Four of these posts hold a robot arm's mounting plate above a vehicle deck.

- Room between lower and upper plate: 205 mm, the same for all four posts within a stand.
- Posts stand on a 218 mm square.
- Each end meets a flat plate and is held by one M8 screw through it. The screws reach up to 13 mm into the post.
- The arm can twist the stand by 200 N m about the upright axis, and tip it by as much.
- The upper plate should move less than 0.5 mm at the posts under that twist.
- Outdoors, in rain and dust, often touched by hands.
- 80 a year.

Twist decides the diameter. The posts stand 154 mm from the centre, so each takes 200 / (4 × 0.154) = 324 N sideways. Held square at both ends, it sees 324 × 102.5 mm = 33 N m there.

At 16 mm diameter, less the M8 thread, that is 88 MPa, and the post gives 0.38 mm. A 12 mm post would see about 245 MPa and give 1.2 mm, well over the 0.5 mm allowed.

Stainless 303 bright bar needs no coating and cuts cleanly. The diameter stays as bought; the lathe only faces the bar to 205 mm and taps both ends. Threads 18 mm deep leave 5 mm beyond the longest screw. The ends have 0.4 mm chamfers.

CAD program (FreeCAD, mm):

```python
"""Stand post."""

import FreeCAD as App
import Part
from FreeCAD import Vector

PITCH = {3: 0.5, 4: 0.7, 5: 0.8, 6: 1, 8: 1.25, 10: 1.5, 12: 1.75}
STAND_HEIGHT = 225
STAND_TOP = 12
STAND_BASE = 8
STAND_POST_D = 16
UP, DOWN = Vector(0, 0, 1), Vector(0, 0, -1)


def turn(profile):
    """Revolves a profile of (radius, z) about Z."""
    points = [Vector(r, 0, z) for r, z in profile]
    face = Part.Face(Part.makePolygon(points + points[:1]))
    return face.revolve(Vector(0, 0, 0), UP, 360)


def tapped(at, along, m, deep):
    """A thread of that depth, drilled three pitches further."""
    d = round(m - PITCH[m] + 0.01, 1)
    return dict(at=at, along=along, d=d, depth=deep + 3 * PITCH[m], tap=m, tap_depth=deep)


def drill(shape, holes):
    """Cuts the holes, each with its thread and the drill's point."""
    for h in holes:
        r = h["d"] / 2
        tool = turn([
            (0, -0.5),
            (h["tap"] / 2, -0.5),
            (h["tap"] / 2, h["tap_depth"]),
            (r, h["tap_depth"]),
            (r, h["depth"]),
            (0, h["depth"] + 0.6 * r),
        ])
        tool.Placement = App.Placement(h["at"], App.Rotation(UP, h["along"]))
        shape = shape.cut(tool)
    return shape


def post_holes(length, m, deep):
    return [tapped(Vector(0, 0, 0), UP, m, deep), tapped(Vector(0, 0, length), DOWN, m, deep)]


def post_profile(d, length, chamfer=0.4):
    r = d / 2
    return [
        (0, 0),
        (r - chamfer, 0),
        (r, chamfer),
        (r, length - chamfer),
        (r - chamfer, length),
        (0, length),
    ]


STAND_POST = STAND_HEIGHT - STAND_TOP - STAND_BASE
STAND_POST_HOLES = post_holes(STAND_POST, 8, 18)

piece = turn(post_profile(STAND_POST_D, STAND_POST))
result = drill(piece, STAND_POST_HOLES)
Part.show(result)
```
